Half of a truck's steering joint: it grips one shaft and holds two bearings. Their axes cross squarely at the datum.

1. Bearing cups: 19.045 mm diameter, 9 mm long, closed ends 23.5 mm either side of the datum. Pressed in from outside, to stay at the depth reached.
2. The joint's cross, 42.6 mm tip to tip, goes in first.
3. Shaft: 19 mm, 36 teeth, 90 degree flanks, ending 30 mm from the datum. Held without play, removable.
4. An M8 x 30 bolt, its last 13 mm threaded, lies in the shaft's notch, square to both axes: 39 mm along the shaft, 11.5 mm off its axis towards one bearing.
5. The opposite yoke's ears reach 29.3 mm from the datum and swing 30 degrees.
6. Load: 10.9 kN on each cup, 18.55 mm out, opposed, square to both.
7. Length: within 55 mm of the datum.
8. 100,000 a year, for water and grit.

The two cups' opposed forces bend the ears sideways, so each ear is deep in that direction: 25 mm wide and 8.5 mm thick at its middle. At the root, 10.9 kN x 22.5 mm over about 660 mm³ gives 370 MPa nominal. Forged 42CrMo4 at 28 HRC yields at about 750 MPa and can still be staked.

The forging parts through both axes, with 6 degrees of draft. The fork's floor, at 29.5 mm, clears the opposite ears. The tips open from 16 to 19.5 mm off the axis, giving the cross room to swing in.

Both bores are reamed to 19 H7 for a press fit. Four lugs shaved from the wall lock each cup at whatever depth it reached.

The hub has a broached serration and a 2.5 mm slit, so the bolt can close it on the shaft. The slit ends in a 4.5 mm hole, which avoids a sharp corner. The bolt's hole is 8.5 mm until past the shaft, then threaded for 8.3 mm.

The model, in build123d:

```python
"""Yoke. The yoke as staked: lugs shaved from each bore lie on the rim of its cup."""

from math import radians, tan
from build123d import *

DRAFT, EDGE_R = 6, 1.5
STOCK = 1  # on faces that are machined
FLASH_H, FLASH_W = 0.25, 1  # the seam that trimming leaves along the parting
HUB_D, HUB_END = 31, 47.5
FORK_INSIDE, FORK_OUTSIDE = 16, 24.5  # from the shaft axis, at the parting
FORK_FLOOR, THROAT_R = 29.5, 7
SHOULDER, SHOULDER_R = 38.5, 10
EAR_W = 25
RELIEF_FROM, RELIEF_TO, TIP_INSIDE = 3, 8, 19.5  # the cross swings in past the tips, which bear no torque
BOSS_D, BOSS_FACE, BOSS_BLEND = 28, 26, 1
EAR_BORE = 19  # H7, both ears reamed in line
EDGE_BREAK, BORE_BREAK = 0.4, 0.25
LUG_END, LUG_R = 22.5, 2
LUG_FOOT, LUG_RAMP = 27, 25  # where the lug rises out of the ear, and at what angle
SPLINE_D, SPLINE_TEETH = 19, 36  # steering shaft serration 19 x 36 (3/4-36), its teeth
SPLINE_BORE, SPLINE_CLEAR = 18, 0.1  # the shaft bears on the flanks, and its tips stay clear
SPLINE_FLAT, SPLINE_LEAD = 0.15, 0.9  # 90 degree flanks
NOTCH_DEPTH = 2  # the bolt's plain shank lies so deep in the shaft's notch
BOLT_X, BOLT_SEAT, SEAT_D = 39, 13, 20
CLEAR_D, CLEAR_DEPTH = 8.5, 19  # past the serration, so that the thread starts in whole metal
SLIT_W, SAW_D, SAW_AT = 2.5, 80, (62, 31.5)
SLIT_END, SLIT_END_D = 24, 4.5  # a drilled hole rounds the slit's end in the ear
STAKES, STAKE_ARC = 4, 24  # four wide lugs a cup
STAKE_REACH, STAKE_H, STAKE_BITE = 1.4, 0.8, 0.7  # the bite is shaved from the bore's wall to make the lug
CUP_D, CUP_TOP, CUP_R = EAR_BORE + 0.045, 23.5, 0.8
CUP_L = 9
BOLT_D = 8
BOLT_L = 30
BOLT_Y = SPLINE_D / 2 - NOTCH_DEPTH + BOLT_D / 2
HEAD_H = 8
SLOPE = tan(radians(DRAFT))
ON_END = (Align.CENTER, Align.CENTER, Align.MIN)


def last_seams(part):
    """The edges that the last feature left, but for those in the parting plane."""
    return part.edges(Select.NEW).filter_by(lambda edge: edge.center().Z > 0.01)


def hub_section():
    """Half of the round hub and its clamp lug, which has draft on flank and end."""
    with BuildSketch() as section:
        with BuildLine():
            back = CenterArc((0, 0), HUB_D / 2, 90 - DRAFT, 90 + DRAFT)
            end = PolarLine((LUG_END, 0), HUB_D / 2, 90 + DRAFT, mode=Mode.PRIVATE)
            flank = IntersectingLine(back @ 0, -(back % 0), end)
            Polyline(flank @ 1, end @ 0, back @ 1)
        make_face()
        fillet(section.vertices().sort_by(Axis.X)[-2], LUG_R)
    return section.sketch


def forged_yoke():
    with BuildPart() as hub:
        with BuildSketch(Plane.YZ.offset(FORK_FLOOR - THROAT_R)):
            add(hub_section())
        extrude(amount=HUB_END)
        split(bisect_by=Plane(Location((LUG_FOOT, 0, EAR_W / 2), (0, -LUG_RAMP, 0))), keep=Keep.BOTTOM)
    with BuildPart() as gap:  # between the ears
        with BuildSketch() as outline:
            side = [(FORK_FLOOR, FORK_INSIDE), (-RELIEF_FROM, FORK_INSIDE), (-RELIEF_TO, TIP_INSIDE), (-BOSS_D, TIP_INSIDE)]
            Polygon(*side, *[(x, -y) for x, y in reversed(side)], align=None)
            fillet(outline.vertices(), THROAT_R)
        extrude(amount=HUB_D)
        draft(gap.faces().sort_by(Axis.Z)[1:-1], Plane.XY, -DRAFT)
    with BuildPart() as yoke:
        with BuildSketch() as fork:
            Rectangle(SHOULDER, 2 * FORK_OUTSIDE, align=(Align.MIN, Align.CENTER))
            fillet(fork.vertices().group_by(Axis.X)[-1], SHOULDER_R)
        extrude(amount=EAR_W / 2, taper=DRAFT)
        fillet(yoke.edges().group_by(Axis.Z)[-1].sort_by(Axis.X)[1:], EDGE_R)
        add(hub)
        fillet(last_seams(yoke), EDGE_R)
        Cylinder(BOSS_D / 2, 2 * BOSS_FACE + BOSS_D, 180, rotation=(90, 0, 0), align=(Align.CENTER, Align.MIN, Align.CENTER))
        fillet(last_seams(yoke), BOSS_BLEND)
        with BuildSketch():  # flash seam
            add(fork)
            Rectangle(HUB_END - STOCK, HUB_D, align=(Align.MIN, Align.CENTER))
            offset(amount=FLASH_H, kind=Kind.INTERSECTION)
        extrude(amount=FLASH_W / 2, taper=DRAFT)
        add(gap, mode=Mode.SUBTRACT)
        fillet(last_seams(yoke), EDGE_R)
        with BuildSketch():  # stock and draft on the hub's end and the bosses
            Rectangle(2 * (HUB_END + STOCK + SLOPE * HUB_D / 2), 2 * (BOSS_FACE + STOCK + SLOPE * BOSS_D / 2))
        extrude(amount=HUB_D, taper=DRAFT, mode=Mode.INTERSECT)
        mirror(about=Plane.XY)
    return yoke.part


def serration():
    """Corners of the broach; the slit is centred on a tooth of the hub."""
    tip, root = SPLINE_D / 2 + SPLINE_CLEAR, SPLINE_BORE / 2 - 0.05
    foot = SPLINE_FLAT / 2 + tip - root
    tooth = [Vector(root, -foot), Vector(tip, -SPLINE_FLAT / 2), Vector(tip, SPLINE_FLAT / 2), Vector(root, foot)]
    return [corner.rotate(Axis.Z, 360 / SPLINE_TEETH * (k + 0.5)) for k in range(SPLINE_TEETH) for corner in tooth]


def machined_yoke():
    with BuildPart() as yoke:
        add(forged_yoke())
        Box(2 * HUB_END, 2 * BOSS_FACE, 2 * HUB_D, mode=Mode.INTERSECT)
        faced = yoke.faces().filter_by(Axis.Y) + yoke.faces().sort_by(Axis.X)[-1:]
        chamfer(faced.edges(), EDGE_BREAK)
        with Locations(Plane.XZ.offset(BOSS_FACE), Plane.ZX.offset(BOSS_FACE)):
            CounterSinkHole(EAR_BORE / 2, EAR_BORE / 2 + BORE_BREAK, BOSS_FACE, counter_sink_angle=90)
        with Locations(Plane.YZ.offset(HUB_END)):
            CounterSinkHole(SPLINE_BORE / 2, SPLINE_BORE / 2 + SPLINE_LEAD, HUB_END, counter_sink_angle=90)
        with BuildSketch(Plane.YZ):
            Polygon(*serration(), align=None)
        extrude(amount=HUB_END, mode=Mode.SUBTRACT)
        with Locations((BOLT_X, BOLT_Y, BOLT_SEAT)):
            Cylinder(SEAT_D / 2, HEAD_H, align=ON_END, mode=Mode.SUBTRACT)
            Hole(CLEAR_D / 2, CLEAR_DEPTH)
            Hole(BOLT_D / 2, BOLT_L)  # M8 in the far lug
        with Locations(Location((SLIT_END, BOSS_FACE, 0), (-90, 0, 0))):
            Hole(SLIT_END_D / 2, BOSS_FACE)
        with Locations(SAW_AT):
            Cylinder(SAW_D / 2, SLIT_W, mode=Mode.SUBTRACT)
    return yoke.part


wall, floor = EAR_BORE / 2, CUP_TOP + STAKE_H
with BuildPart() as lug:
    with BuildSketch(Plane.XZ):
        with Locations((wall - STAKE_REACH, CUP_TOP - CUP_R)):
            Rectangle(STAKE_REACH + STAKE_BITE, CUP_R + STAKE_H, align=Align.MIN)
        with Locations((0, CUP_TOP)):
            RectangleRounded(CUP_D, CUP_L, CUP_R, align=(Align.CENTER, Align.MAX), mode=Mode.SUBTRACT)
    revolve(axis=Axis.Z, revolution_arc=STAKE_ARC)
with BuildPart() as notch:
    with Locations((0, 0, floor)):
        Cylinder(wall + STAKE_BITE, BOSS_FACE - floor, STAKE_ARC, align=None)
places = [Rot(side, 0, 0) * Rot(0, 0, 360 / STAKES * k - STAKE_ARC / 2) for side in (-90, 90) for k in range(STAKES)]
with BuildPart() as yoke:
    add(machined_yoke())
    with Locations(*places):
        add(notch, mode=Mode.SUBTRACT)
        add(lug)

result = yoke.part
```
